The post carries a small gripper's palm and drive. Datum: middle of the palm hinge; X along its axis, Z up.

- Palm: 3 mm pin on X. Hubs, 9 mm across, fill X ±8.7; another starts at X 12.3. Stop both halves 20° below level; their backs start 1.2 mm above the axis and rise 3.8 in 16.
- Spool: 11.5 mm across, on X at Z 11.5; its 3.94 mm axle needs a bearing right of X 9.
- Servo, left: case 40.4 × 20, centred on Y 10.1, face at X -12.3, 13 mm collar, 10 mm boss at Y 8. Ears seat at X -19.8; M3 screws at Y -14.65 and 34.85, Z 6.5 and 16.5.
- Mount at Z 57: 5 mm rod on centre, M3 screws at Y ±7.
- A crosshead, 16 mm square with its links, slides from Z 18.4 to 48.7; its cord is hung on from behind. The links run down to the palm and pass Y ±13.4, front and back, below Z 14.4.

Spool and palm pin are forced apart with 222 N; the servo gives 1 N m. Dry room. Ten a year.

Ten a year, with a cradle, a hollow and a hatch in one piece, points to printed PA12 with the bearing bores reamed. Two 3 mm cheeks hold the palm pin; the right one also carries the spool's axle, so the 222 N closes within the post. Each cheek bears 111 / (3 × 3) = 12 MPa at the pin. Their feet are sloped to lie on the palm's back at 20°, which makes them the stop.

Above the spool the post closes into a box with 1.6 mm front and back walls and an 8 mm cap, which locates the rod and takes two threaded inserts. A 16 × 14 mm hatch at Z 30 lets the cord in.

The servo's ears sit on two blocks with four more inserts. The rear block is far out, so a 3 mm arm and a gusset tie it to the post. The left cheek is opened to 13.6 mm for the collar and spool.

The part in build123d (millimetres):

```python
"""Post. Hollow post with two cheeks for the spine pin, and the servo's cradle on its left."""

from build123d import *

FOLD_OPEN = 20
PANEL_THICK = 2.4
PALM_CROWN = (16, 5)
FACE = PANEL_THICK / 2
PIN_D, PIN_RUN = 2, 0.03  # play of the reamed running bores
LEAD_IN = 0.3
POST_WIDTH, POST_HEIGHT = 24, 57
POST_DEPTH, CHEEK, POST_WALL, POST_CAP = 30, 3, 1.6, 8
WINDOW_TOP, SPOOL_Z = 18.5, 11.5
CHEEK_HEEL, STOP_REACH = 9, 8  # the cheeks' feet are the open stop, and the saddle that lines the palm up for its pin
HATCH_Z, HATCH_SIZE = 30, (16, 14)  # opening in the back wall, through which the cord is hung on its hook
CRADLE_LOW, CRADLE_HIGH = 2.5, 22
CRADLE_BLOCK, CRADLE_R, GUSSET = 8.5, 1.5, 14
POST_SCREW_Y, INSERT_D, INSERT_LENGTH = 7, 4, 5.7
SIDE, INSIDE = POST_WIDTH / 2, POST_WIDTH / 2 - CHEEK
HUB_D = 9
SPINE_PIN_D = 3
ROD_D = 5
SERVO_LENGTH = 40.4
SERVO_UP = 10
SERVO_NOSE = 10.1
EAR_THICK = 2.5
EAR_PITCH = (49.5, 10)
COLLAR_D, COLLAR_HEIGHT, GEAR_COVER_D, GEAR_COVER_AT = 13, 1.6, 10, 8
SERVO_PLAY = 0.3
SERVO_MID = SERVO_NOSE - SERVO_LENGTH / 2
EAR_X = -SIDE - SERVO_PLAY - SERVO_UP
AXLE_D = 4
ON_FLOOR = (Align.CENTER, Align.CENTER, Align.MIN)
HANGING = (Align.CENTER, Align.CENTER, Align.MAX)


def pin_hole(outer, pin=PIN_D):
    return pin if outer else pin + PIN_RUN


def add_round(plane, span, diameter, mode=Mode.ADD):
    with BuildSketch(plane.offset(span[0])) as section:
        Circle(diameter / 2)
    extrude(section.sketch, span[1] - span[0], mode=mode)


def cut_lead_in(mouth, diameter):
    """Chamfers a bore that runs along the plane's Z."""
    with Locations(mouth):
        Cone(diameter / 2 + LEAD_IN, diameter / 2 - LEAD_IN, 2 * LEAD_IN, align=ON_FLOOR, mode=Mode.SUBTRACT)


def cut_bore(plane, spans, diameter, past=0):
    """One bore through these spans, with a lead-in at both ends of each."""
    add_round(plane, (spans[0][0] - past, spans[-1][1] + past), diameter, Mode.SUBTRACT)
    for start, end in spans:
        cut_lead_in(plane.offset(start), diameter)
        cut_lead_in(plane.offset(end).reverse(), diameter)


def at_ears(x):
    """The servo's four ear screws, from the palm spine; Z points to their heads."""
    return [Location((x, -SERVO_MID + i * EAR_PITCH[0] / 2, SPOOL_Z + j * EAR_PITCH[1] / 2), (0, -90, 0)) for i in (-1, 1) for j in (-1, 1)]


rise = (PALM_CROWN[1] - FACE) / PALM_CROWN[0]
heel, stop = (Vector(y, FACE + rise * y).rotate(Axis.Z, -FOLD_OPEN) for y in (0, STOP_REACH))  # both lie on the open palm
back = POST_DEPTH / 2
bay = SERVO_LENGTH + 2 * SERVO_PLAY
cradle_mid, cradle_height = (-SERVO_MID, (CRADLE_LOW + CRADLE_HIGH) / 2), CRADLE_HIGH - CRADLE_LOW
with BuildPart() as post:
    with BuildSketch(Plane.YZ):
        Polygon(heel, stop, (back, CHEEK_HEEL), (back, POST_HEIGHT), (-back, POST_HEIGHT), (-back, CHEEK_HEEL), (-stop.X, stop.Y), (-heel.X, heel.Y), align=None)
        Circle(HUB_D / 2)
    extrude(amount=SIDE, both=True)
    with Locations((0, 0, WINDOW_TOP)):
        Box(2 * INSIDE, 2 * POST_DEPTH, POST_HEIGHT, align=HANGING, mode=Mode.SUBTRACT)
    Box(2 * INSIDE, POST_DEPTH - 2 * POST_WALL, POST_HEIGHT - POST_CAP, align=ON_FLOOR, mode=Mode.SUBTRACT)
    with BuildSketch(Plane.XZ.offset(-back)):
        with Locations((0, HATCH_Z)):
            RectangleRounded(*HATCH_SIZE, CRADLE_R)
    extrude(amount=POST_WALL, mode=Mode.SUBTRACT)
    with BuildSketch(Plane.YZ.offset(-SIDE)):  # a block for each ear
        with Locations(cradle_mid):
            RectangleRounded(bay + 2 * CRADLE_BLOCK, cradle_height, CRADLE_R)
            Rectangle(bay, 2 * cradle_height, mode=Mode.SUBTRACT)
    extrude(amount=EAR_X + EAR_THICK + SIDE)
    with BuildSketch(Plane.YZ.offset(-SIDE)):  # arm out to the rear block
        with Locations((0, cradle_mid[1])):
            RectangleRounded(cradle_mid[0] + bay / 2 + CRADLE_BLOCK, cradle_height, CRADLE_R, align=(Align.MIN, Align.CENTER))
    extrude(amount=CHEEK)
    with BuildSketch(Plane.XY.offset(CRADLE_HIGH)):
        Polygon((-INSIDE, back), (GUSSET - INSIDE, back), (-INSIDE, back + GUSSET), align=None)
    extrude(amount=-POST_WALL)
    with BuildSketch(Plane.YZ.offset(-SIDE)):  # way for the spool and the servo's collar
        with Locations((0, SPOOL_Z)):
            Circle(COLLAR_D / 2 + SERVO_PLAY)
    extrude(amount=CHEEK, mode=Mode.SUBTRACT)
    with BuildSketch(Plane.YZ.offset(-SIDE)):
        with Locations((GEAR_COVER_AT, SPOOL_Z)):
            Circle(GEAR_COVER_D / 2 + SERVO_PLAY)
    extrude(amount=COLLAR_HEIGHT, mode=Mode.SUBTRACT)
    with Locations(at_ears(EAR_X + EAR_THICK)):
        CounterSinkHole(INSERT_D / 2, INSERT_D / 2 + LEAD_IN, -EAR_X - EAR_THICK - SIDE, counter_sink_angle=90)
    for z, hole in ((0, pin_hole(False, SPINE_PIN_D)), (SPOOL_Z, AXLE_D)):
        from_right = Plane((SIDE, 0, z), z_dir=(-1, 0, 0))
        add_round(from_right, (0, POST_WIDTH), hole, Mode.SUBTRACT)
        cut_lead_in(from_right, hole)
    cut_lead_in(Plane.YZ.offset(-INSIDE).reverse(), pin_hole(False, SPINE_PIN_D))
    cut_bore(Plane.XY, [(POST_HEIGHT - POST_CAP, POST_HEIGHT)], ROD_D)
    with Locations((0, -POST_SCREW_Y, POST_HEIGHT), (0, POST_SCREW_Y, POST_HEIGHT)):
        CounterSinkHole(INSERT_D / 2, INSERT_D / 2 + LEAD_IN, INSERT_LENGTH + 1, counter_sink_angle=90)

result = post.part
```
